At the end of its stroke an air cylinder's piston must land softly on the end cover. A pad on the piston's face does this.

- The piston has a 10 mm boss with a neck at its foot, 9.4 mm in diameter and 1.3 mm wide. The pad must hold there without glue. The piston's face is the datum.
- With the piston landed, the cover's flat face is 2 mm from the datum. It is a ring from 11.2 to 19.4 mm in diameter.
- The barrel's bore is 20 mm.
- Fresh air arrives round the boss and must spread over the piston while the pad is seated.
- The cover's face has a 1.2 mm bleed hole, 7.9 mm from the axis. It must stay open, and the piston can turn to any angle.
- The steady load is 264 N, after the air cushion has slowed the piston.
- Temperature is 0 to 60 °C, with grease.
- Yearly need: 10,000.

TPU is elastic enough to snap over the boss and tough enough to be landed on. Stretching a 9.4 mm bore over 10 mm takes about 6%. The web at that bore is 1.2 mm thick, for the 1.3 mm neck.

Above the web stand four pads that bring the thickness to 2 mm. The channels between them are 2.5 mm wide and 0.8 mm deep, so 4 x 2.5 x 0.8 = 8 mm² stays open for air when the piston is seated.

Because the piston can turn, a single notch would miss the bleed hole. A ring groove from 14.8 to 16.8 mm in diameter, 0.3 mm deep, keeps it open at every angle.

About 100 mm² of pad is left to land on, so 264 N gives 2.6 MPa. The outside is 19 mm, 0.5 mm clear of the barrel all round. The part is injection moulded and gated at the rim. Its outside has 1° of draft and its bores have more. The sides of the channels and of the ring groove are straight, but they are only 0.8 and 0.3 mm deep, and soft TPU comes off them.

The part in CadQuery (millimetres):

```python
"""Bumper. A web that snaps onto the piston, and pads that let the air by and leave the bleed hole open."""

from math import radians, tan
import cadquery as cq

BORE = 20
EDGE = 0.3  # depth of the ring groove
BLEED_R = 7.9
BUMPER_D, BUMPER_T, BUMPER_WEB, PAD_BORE, CHANNEL, BLEED_CHANNEL = 19, 2, 1.2, 11.5, 2.5, 1
NECK_D = 9.4
DRAFT = tan(radians(1))


def turned(outline):
    """Revolves an outline of (diameter, z) about the z axis."""
    points = [(d / 2, z) for d, z in outline]
    return cq.Workplane("XZ").polyline(points).close().revolve(360, (0, 0, 0), (0, 1, 0))


def ring(inner, outer, z, length):
    return cq.Workplane("XY", origin=(0, 0, z)).circle(outer / 2).circle(inner / 2).extrude(length)


def channels(z, width):
    """A cross of air channels through all that stands above z."""
    channel = cq.Workplane("XY", origin=(0, 0, z)).rect(BORE, width).extrude(BORE)
    return channel.union(channel.rotate((0, 0, 0), (0, 0, 1), 90))


lean, inner, outer = 2 * DRAFT * BUMPER_T, 2 * BLEED_R - BLEED_CHANNEL, 2 * BLEED_R + BLEED_CHANNEL
bumper = (
    turned([(NECK_D, 0), (BUMPER_D, 0), (BUMPER_D - lean, BUMPER_T), (PAD_BORE + lean, BUMPER_T),
            (PAD_BORE, BUMPER_WEB), (NECK_D + lean, BUMPER_WEB)])
    .cut(ring(inner, outer, BUMPER_T - EDGE, EDGE))
    .cut(channels(BUMPER_WEB, CHANNEL))
)

result = bumper
```
